- Rolls on the inside of a rubber track and carries the machine's weight. Wheels work in pairs, one on each side of the track's guide horns.
- Datum: the track's centre plane and the axle's axis. The lane it runs on is 75 mm below the axis; the horns reach 45 mm from the plane, fixed hangers 46 mm, and the track's edge is at 90 mm.
- Bearing: double-row, 25 x 52 x 20.6, from 56 to 76.6 mm. On its inner side a lip seal, 45 mm outside and 7 mm wide, runs on a ring round the axle.
- Outside, a 71 mm cap closes the hub with three M4 screws on a 62 mm circle. It stands 11 mm proud and must stay within the track's edge.
- The next axle is 195 mm away.
- Load: 0.5 kN usual; 3.2 kN when one pair carries half the machine.
- Mud, grit. 1440 a year.

At 1440 a year a casting pattern pays for itself, and ductile iron takes knocks from stones. The wheel is sand-cast, then turned.

It is 150 mm across and 26 mm wide, with its back 48 mm from the track's centre: 3 mm clear of the horns and 2 of the hangers. The hub is 31 mm long, so the cap ends at 90 mm, level with the track's edge.

Five spokes join hub and rim, and mud can fall out between them. They are about 15 mm wide at the front and 17 at the back, since the windows have 2° of draft.

The rim is about 7 mm thick and spans 74 mm between spokes. With 3.2 kN at mid-span it bends with 3200 × 74 / 8 = 30 N m, or 140 MPa on 212 mm³. Ductile iron yields at 250 or more.

The 52 mm bearing seat ends at a shoulder 8 mm from the back. The 45 mm seal bore lies behind it.

The part in CadQuery (millimetres):

```python
"""Road wheel. z = 0 is its back, 48 mm from the track's centre plane; z points outward along the axle."""

from math import asin, cos, pi, radians, sin, tan, tau
import cadquery as cq

PITCH = {3: 0.5, 4: 0.7, 5: 0.8, 6: 1, 8: 1.25, 10: 1.5, 12: 1.75, 16: 2, 20: 2.5}  # ISO metric coarse
LEAD_IN = 0.5
N7 = -0.02


def slope(angle):
    return tan(radians(angle))


def circle_of(count, diameter, start=0):
    return [(diameter / 2 * cos(a), diameter / 2 * sin(a)) for a in (radians(start) + k * tau / count for k in range(count))]


WHEEL_D = 150
RIM_W, RIM_T, RIM_BREAK = 26, 7, 2
HUB_D, HUB_L, HUB_STEP = 72, 31, 2
SPOKES, SPOKE_W, SPOKE_AT_HUB, SPOKE_AT_RIM, WINDOW_LEDGE, WINDOW_R = 5, 15, 23, 17, 0.5, 5
DRAFT, CAST_R = 2, 3
WHEEL_BEARING = (25, 52, 20.6)  # 3205-2RS: bore, outside, width
WHEEL_SEAL = (30, 45, 7)  # DIN 3760
WHEEL_SEAT, SEAL_SEAT = WHEEL_BEARING[1] + N7, 8
CAP_SCREWS, CAP_SCREW, CAP_TAP = circle_of(3, 62, 90), 4, 10


def turned(*outline):
    """A body of revolution about z, from its (radius, z) corners."""
    return cq.Workplane("XZ").polyline(outline).close().revolve(360, (0, 0, 0), (0, 1, 0))


def drill_depth(thread, depth):
    return depth + 3 * PITCH[thread]


def tapped_hole(thread, depth):
    """The room of a blind tapped hole, down from z = 0."""
    core, floor = (thread - PITCH[thread]) / 2, -drill_depth(thread, depth)
    return turned((0, 0), (thread / 2, 0), (thread / 2, -depth), (core, -depth), (core, floor), (0, floor - core / slope(59)))


def wheel_blank(diameter):
    """The wheel with its seats and screw holes, still solid between hub and rim."""
    rim, hub, seat, seal = diameter / 2, HUB_D / 2, WHEEL_SEAT / 2, WHEEL_SEAL[1] / 2
    blank = turned((seal + LEAD_IN, 0), (rim - RIM_BREAK, 0), (rim, RIM_BREAK), (rim, RIM_W - RIM_BREAK), (rim - RIM_BREAK, RIM_W), (hub, RIM_W), (hub, HUB_L - LEAD_IN),
                   (hub - LEAD_IN, HUB_L), (seat + LEAD_IN, HUB_L), (seat, HUB_L - LEAD_IN), (seat, SEAL_SEAT), (seal, SEAL_SEAT), (seal, LEAD_IN))
    for x, y in CAP_SCREWS:
        blank = blank.cut(tapped_hole(CAP_SCREW, CAP_TAP).translate((x, y, HUB_L)))
    return blank


def dish(inner, outer, inner_floor, outer_floor, mouth):
    """A cast hollow between hub and rim; its walls open with draft toward the mouth."""
    return (
        turned((inner, inner_floor), (outer, outer_floor), (outer + abs(mouth - outer_floor) * slope(DRAFT), mouth), (inner - abs(mouth - inner_floor) * slope(DRAFT), mouth))
        .edges("%CIRCLE and (not >Z)")
        .fillet(CAST_R)
    )


def wheel_dish():
    return dish(HUB_D / 2 + HUB_STEP, WHEEL_D / 2 - RIM_T, SPOKE_AT_HUB, SPOKE_AT_RIM, HUB_L + 5)


def spoke_window():
    """The opening between two spokes, drafted from the wheel's back."""
    openings = []
    for z in (-5, RIM_W + 5):
        grow = (z - RIM_W) * slope(DRAFT)
        outer = WHEEL_D / 2 - RIM_T - WINDOW_LEDGE + grow
        inner = HUB_D / 2 + HUB_STEP + WINDOW_LEDGE - grow
        # half the angle that the opening spans at each radius, beside spokes of even width
        at_outer, at_inner = (pi / SPOKES - asin((SPOKE_W / 2 - grow) / r) for r in (outer, inner))
        opening = (
            cq.Workplane("XY", origin=(0, 0, z))
            .moveTo(inner * cos(at_inner), -inner * sin(at_inner))
            .lineTo(outer * cos(at_outer), -outer * sin(at_outer))
            .threePointArc((outer, 0), (outer * cos(at_outer), outer * sin(at_outer)))
            .lineTo(inner * cos(at_inner), inner * sin(at_inner))
            .threePointArc((inner, 0), (inner * cos(at_inner), -inner * sin(at_inner)))
            .close()
            .val()
        )
        openings.append(opening.fillet2D(WINDOW_R + grow, opening.Vertices()))
    return cq.Workplane(obj=cq.Solid.makeLoft(openings, True))


result = wheel_blank(WHEEL_D).cut(wheel_dish())
window = spoke_window()
for k in range(SPOKES):
    result = result.cut(window.rotate((0, 0, 0), (0, 0, 1), -90 + k * 360 / SPOKES))
```
